A robot's turret turns on a bearing just above the hull's deck. Mud and gravel thrown up by the wheels must be kept away from it. Heights are in mm from the underside of the turret plate, downward.

- Turret plate: titanium grade 2, 366 diameter, wider where the arm stands. The part belongs to it and turns with it, 220 degrees each way at up to 9.5 degrees a second.
- Fixed deck plate below: 338 × 350, top at 39.
- Fixed fenders at both sides: a 374 mm round opening, at 11 to 14.
- Fixed fender webs: upright plates along both sides, their inner faces 177 mm from the turret's axis. Their tops are at 40 as far as 55 mm fore and aft of the axis, and climb from there to 11 at 70 mm.
- Leads of the rear camera: two, 3 mm thick, held only at their ends. They rise past the ring's lower edge 185.6 mm from the turret's axis.
- Fixed bearing inside: 295 diameter.
- Nothing may rub.
- The only loads are thrown stones and the odd boot.
- It stays on for the robot's life, through rain and wash-down.
- Number a year: 30.

A plain ring is enough. It hangs from the turret plate's rim and closes most of the gap to the deck.

The metal follows from the plate: titanium can't be fusion welded to aluminium or steel, so the skirt is titanium grade 2 as well. It needs no inner fixings and won't rust. A strip is cut by laser, rolled, welded shut and then welded to the plate. At 30 a year this wastes far less titanium than turning a ring from plate.

The outside is 366 mm, flush with the plate's round edge, which leaves 4 mm to the fenders, 3 mm to their webs at the ring's lower edge, and 2.6 mm to the rear camera's leads. Those leads can sway, so they must be tied to the camera's bracket, clear of the ring. The ring is 36 mm high and so ends 3 mm above the level of the deck plate, and overhangs its straight sides. That keeps out most thrown gravel without touching, even if the rolled ring is slightly out of round. A 3 mm wall stands a boot and is thick enough to weld without burning through. It is powder coated.

The model, in build123d:

```python
"""Turret skirt. z points up from the underside of the turret plate, so heights below it are negative."""

import math
from build123d import *

TURRET_D = 366
SKIRT_T, SKIRT_H = 3, 36


def outline(corners):
    """A sketch through corners (u, v) or (u, v, radius)."""
    spots, ends = [Vector(c[0], c[1]) for c in corners], []
    for k, corner in enumerate(corners):
        here = spots[k]
        if len(corner) < 3 or not corner[2]:
            ends.append((here, None, here))
            continue
        back, on = (spots[k - 1] - here).normalized(), (spots[(k + 1) % len(spots)] - here).normalized()
        half = math.acos(back.dot(on)) / 2
        reach, rise = corner[2] / math.tan(half), corner[2] / math.sin(half) - corner[2]
        ends.append((here + back * reach, here + (back + on).normalized() * rise, here + on * reach))
    with BuildSketch(mode=Mode.PRIVATE) as sketch:
        with BuildLine():
            for (start, middle, end), following in zip(ends, ends[1:] + ends[:1]):
                if middle is not None:
                    ThreePointArc(start, middle, end)
                if (following[0] - end).length > 1e-6:
                    Line(end, following[0])
        make_face()
    return sketch.sketch


def turned(profile, mode=Mode.ADD):
    """Revolves corners (diameter, z) about z; a third number is the chamfer of that corner."""
    spots, corners = [Vector(c[0] / 2, c[1]) for c in profile], []
    for k, corner in enumerate(profile):
        neighbours = (spots[k - 1], spots[(k + 1) % len(spots)])
        corners += [spots[k] + (n - spots[k]).normalized() * corner[2] for n in neighbours] if len(corner) > 2 else [spots[k]]
    revolve(Plane.XZ * outline([(c.X, c.Y) for c in corners]), Axis.Z, mode=mode)


def ring(bore, outside, start, end, edge=0, mode=Mode.ADD):
    broken = (edge,) if edge else ()
    turned([(bore, start, *broken), (outside, start, *broken), (outside, end, *broken), (bore, end, *broken)], mode)


with BuildPart() as skirt:
    ring(TURRET_D - 2 * SKIRT_T, TURRET_D, -SKIRT_H, 0)

result = skirt.part
```
